- Job: joins one leg of a robot's welded pedestal to a concrete floor.
- Datum: the centre of the anchor pattern, on the floor.
- Anchors: four M16 studs on a 220 mm square, set in drilled concrete, with 30 mm washers. Expect them to stand up to 2 mm out of place.
- Leg: square steel tube, 140 mm outside, 5 mm wall, upright. Its centre lies 18 mm from the datum along both sides, toward the pedestal's outer corner. It is welded on all round and painted afterwards; its top end is closed.
- Load: in an emergency stop the leg may pull up with 33 kN.
- Room: toward the pedestal's outside, at most 60 mm beyond the leg.
- Need: 800 a year.

The plate has to carry the leg's pull sideways to the anchors. The two far studs stand 58 mm from the tube's wall. If they take half of the 33 kN, the moment is 0.96 kN m. On a section 270 mm wide and 20 mm thick that is 53 MPa, well inside what S235 bears, and S235 welds readily to the tube.

I laser cut it as a plain 270 mm square, which leaves 25 mm from each anchor's centre to the edge and reaches 47 mm beyond the leg. The anchor holes are 20 mm for 16 mm studs, so that each stud may stand 2 mm off, and the washers still cover them. The nearest stud stands off the tube's outer corner, 22 mm out along both sides, so its washer clears the tube by at least 16 mm. A fifth 20 mm hole in the middle opens into the leg and vents it, since the tube is otherwise shut by its welds. The corners are rounded to 10 mm.

The part in FreeCAD (millimetres):

```python
"""Foot plate."""

import FreeCAD as App
import Part
from FreeCAD import Vector

PLATE = 20
FOOT = 270
ANCHOR_PITCH = 220
CENTRE = [(0, 0)]


def grid(long, wide, x=0, y=0):
    """The corners of a rectangle, or two points if one side is 0."""
    return sorted({(x + i * long / 2, y + j * wide / 2) for i in (-1, 1) for j in (-1, 1)})


ANCHORS = grid(ANCHOR_PITCH, ANCHOR_PITCH)


def holes(thick, at, d):
    return [Part.makeCylinder(d / 2, thick, Vector(x, y, 0)) for x, y in at]


long = FOOT
wide = FOOT
thick = PLATE
radius = 10
cuts = holes(PLATE, ANCHORS + CENTRE, 20)

blank = Part.makeBox(long, wide, thick, Vector(-long / 2, -wide / 2, 0))
blank = blank.makeFillet(radius, [e for e in blank.Edges if e.BoundBox.ZLength > thick / 2])
blank = blank.cut(cuts)

result = blank
Part.show(result)
```
